- Wall of a small drum, 152 mm outside; a skin stretches over its front edge, and everything else hangs on it.
- Datum: the drum's axis and the plane of that edge.
- The skin's hoop slides down the outside, with 0.5 mm of play, to 17 mm below the edge.
- Ten hook anchors, 36° apart, 27 mm below the edge. Each has a 6.3 mm spigot reaching 5.4 mm in from the surface, a 14 x 1.6 mm washer whose outer face lies 0.4 mm below the surface, and an M4 screw from inside. Each is pulled toward the edge with 200 N, 6.9 mm outside the wall.
- Neck midway between two anchors: M6 bolts 24 and 41 mm below the edge, up to 620 N. An M6 rod opposite, at 41 mm.
- Back plate: four 2.5 mm wood screws, 13 mm deep, on a 144 mm circle, 45° from the neck.
- Depth available: 60 mm.
- Dry rooms, changing humidity. 800 a year.

The wall must stay round while ten hooks pull on it and the air dries and dampens, so I use maple plywood: a drum shell, sawn to length, turned all over and drilled on an indexer.

The anchors set the thickness. Their spigot holes go 5.8 mm deep, and an 8 mm wall leaves 2.2 mm behind them for the screw to pull against; a 6 mm wall would leave 0.2. Round each hole a flat seat, 14.5 mm across and 2 mm deep, sinks the washer below the surface. At the full 200 N the wood under the washer's edge may still dent slightly.

The skin slides over the front edge, so its outer corner has a 2 mm radius. A 4 mm bevel inside leaves a narrow flat, and the skin vibrates free of the rest.

Depth is 52 mm. Bolts and rod get 6.5 mm clearance holes. The back screws get 1.8 mm pilots, 15 mm deep, in the middle of the wall.

CAD program (OpenSCAD, mm):

```openscad
// Rim. Turned from a length of laminated maple shell; its plies are not drawn

$fn = 96;
eps = 0.01;

RIM_R = 76;
RIM_WALL = 8;
RIM_DEPTH = 52;
EDGE_R = 2;       // bearing edge
EDGE_BEVEL = 4;   // its inner slope
RIM_BREAK = 0.8;  // the back edges
BORE_R = RIM_R - RIM_WALL;
PLATE_PILOT = 1.8;
PILOT_DEPTH = 15;
HOOKS = 10;
HOOK_ANGLES = [for (k = [0 : HOOKS - 1]) 360 / HOOKS * k];
SHOE_Z = -27;
SEAT_D = 14.5;
SEAT_DEPTH = 2;
SPIGOT_HOLE = 6.5;
SPIGOT_HOLE_L = 5.8;
SHOE_SCREW_HOLE = 4.5;
ROD_Z = -41;
ROD_HOLE = 6.5;
HANGER_ZS = [ROD_Z, -24];  // two bolts, so that the neck neither rocks nor twists

// A drill that enters the pot from outside, square to its wall, to a depth below RIM_R.
module radial(angle, z, diameter, depth) {
    rotate([0, 0, angle])
        translate([RIM_R - depth, 0, z])
            rotate([0, 90, 0])
                cylinder(d = diameter, h = depth + RIM_WALL);
}

BOLT_HOLES = [for (z = HANGER_ZS) [90, z], [270, ROD_Z]];

module shell() {
    rotate_extrude($fn = 240)
        polygon(concat(
            [
                [BORE_R + RIM_BREAK, -RIM_DEPTH],
                [RIM_R - RIM_BREAK, -RIM_DEPTH],
                [RIM_R, -RIM_DEPTH + RIM_BREAK]
            ],
            [for (a = [0 : 10 : 90])
                [RIM_R - EDGE_R + EDGE_R * cos(a), -EDGE_R + EDGE_R * sin(a)]],
            [
                [BORE_R + EDGE_BEVEL, 0],
                [BORE_R, -EDGE_BEVEL],
                [BORE_R, -RIM_DEPTH + RIM_BREAK]
            ]
        ));
}

module plate_pilots() {
    for (a = [45 : 90 : 315])
        rotate([0, 0, a])
            translate([RIM_R - RIM_WALL / 2, 0, -RIM_DEPTH - eps])
                cylinder(d = PLATE_PILOT, h = PILOT_DEPTH + eps);
}

module rim() {
    difference() {
        shell();

        for (a = HOOK_ANGLES) {
            radial(a, SHOE_Z, SEAT_D, SEAT_DEPTH);
            radial(a, SHOE_Z, SPIGOT_HOLE, SPIGOT_HOLE_L);
            radial(a, SHOE_Z, SHOE_SCREW_HOLE, 2 * RIM_WALL);
        }

        for (b = BOLT_HOLES)
            radial(b[0], b[1], ROD_HOLE, 2 * RIM_WALL);

        plate_pilots();
    }
}

rim();
```
